- Decorative border round the foot of a robot's bell skirt; it also holds the sensors' windows.
- Datum: floor, on the body's vertical axis; angles from straight ahead.
- Skirt inside it: outer radius 294.2 at 150 mm height, 291.1 at 195.
- Eight bonding lugs at ±11, ±55, ±125 and ±168°: their faces have radius 299.6 at 76 mm and 297.6 at 108 mm.
- Eight window inserts, 37.6 × 10.6 mm, centred 92 mm high at 0, ±22.5, ±45, ±157.5 and 180°.
- Two charging studs, M5, 50 mm high at ±173°.
- Looks: a wavy upper edge in the skirt's second colour.
- Stay inside 680 mm across and clear door strips of 8 mm. Shoes and mops knock it.
- 200 a year; no steel mould.

A ring this wide, 200 times a year, suits vacuum forming: 5 mm ABS, blown to a bubble first so that it thins evenly, then drawn over a plain cone. A 700 mm square of it, 0.49 m², stretches to about 0.8 m², which leaves a wall of about 3 mm. The cone narrows from radius 306 mm at the foot to 296 mm at the top, 3.6° a side, so the part slips off its tool.

The sheet's inside touches the tool and is the accurate face. It is bonded to the lugs with a 0.2 mm glue line and stands about 1 mm off the skirt, so the skirt's wall may vary.

All detail is routed afterwards on an indexing cradle, which keeps the tool simple. Eight scallops run between 124 and 185 mm height with 48 mm rounds. Even at a trough, 26 mm of sheet remains above a window. The windows are 38 × 11 mm, 0.2 mm larger all round than their inserts, which they locate. The stud holes are 5.5 mm. The lower edge sits 25 mm above the floor, clear of door strips. Paint gives the colour.

CAD program (FreeCAD, mm):

```python
"""Hem."""

import math
import FreeCAD as App
import Part
from FreeCAD import Vector

CLEAR = {3: 3.4, 4: 4.5, 5: 5.5, 6: 6.6, 8: 9}  # clearance holes, ISO 273 medium
WALL = 3
HEM_Z, HEM_TOP, HEM_TROUGH = 25, 185, 124
HEM_R, HEM_TOP_R = 306, 296
SCALLOPS, SCALLOP_R, SCALLOP_CORNER = 8, 48, 20
TROUGH_ANGLES = [360 * (k + 0.5) / SCALLOPS for k in range(SCALLOPS)]
WINDOW_W, WINDOW_H, WINDOW_Z = 38, 11, 92
FRONT_ANGLES = [22.5 * k for k in range(-2, 3)]
REAR_ANGLES, BEACON_ANGLE = [157.5, 202.5], 180  # two range sensors and the dock's receiver look back
SONAR_ANGLES = FRONT_ANGLES + REAR_ANGLES
WINDOW_ANGLES = [*SONAR_ANGLES, BEACON_ANGLE]
DOCK_ANGLES = (173, 187)
DOCK_Z = 50


def hem_radius(z):
    return HEM_R + (HEM_TOP_R - HEM_R) * (z - HEM_Z) / (HEM_TOP - HEM_Z)


def scallop():
    """What the hem loses between two crests, at the front."""
    half = HEM_TOP_R * math.sin(math.pi / SCALLOPS)
    side = [(SCALLOP_CORNER, HEM_TROUGH), (half - SCALLOP_CORNER, HEM_TOP), (half + 12, HEM_TOP), (half + 12, HEM_TOP + 25)]
    outline = side + [(-x, z) for x, z in side[::-1]]
    points = [Vector(x, -HEM_R, z) for x, z in outline + outline[:1]]
    bite = Part.Face(Part.makePolygon(points)).extrude(Vector(0, 50, 0))
    corners = [e for e in bite.Edges if e.BoundBox.YLength > 1 and abs(e.CenterOfMass.x) < half]
    return bite.makeFillet(SCALLOP_R, corners)


def window():
    """A rounded window through the hem, at the front."""
    box = Part.makeBox(WINDOW_W, 20, WINDOW_H, Vector(-WINDOW_W / 2, -HEM_R, WINDOW_Z - WINDOW_H / 2))
    return box.makeFillet(4, [e for e in box.Edges if e.BoundBox.YLength > 1])


def dock_hole():
    """A screw hole square to the hem's outside, at the front."""
    normal = Vector(0, HEM_Z - HEM_TOP, HEM_R - HEM_TOP_R).normalize()
    start = Vector(0, -hem_radius(DOCK_Z), DOCK_Z) - normal * 10
    return Part.makeCylinder(CLEAR[5] / 2, 20, start, normal)


def around(shape, angle):
    """Turned about the hem's axis to an angle from the front."""
    return shape.rotated(Vector(0, 0, 0), Vector(0, 0, 1), angle)


height = HEM_TOP - HEM_Z
hem = Part.makeCone(HEM_R, HEM_TOP_R, height, Vector(0, 0, HEM_Z))
hem = hem.cut(Part.makeCone(HEM_R - WALL, HEM_TOP_R - WALL, height, Vector(0, 0, HEM_Z)))

bite = scallop()
for angle in TROUGH_ANGLES:
    hem = hem.cut(around(bite, angle))

opening = window()
for angle in WINDOW_ANGLES:
    hem = hem.cut(around(opening, angle))

hole = dock_hole()
for angle in DOCK_ANGLES:
    hem = hem.cut(around(hole, angle))

result = hem.removeSplitter()
Part.show(result)
```
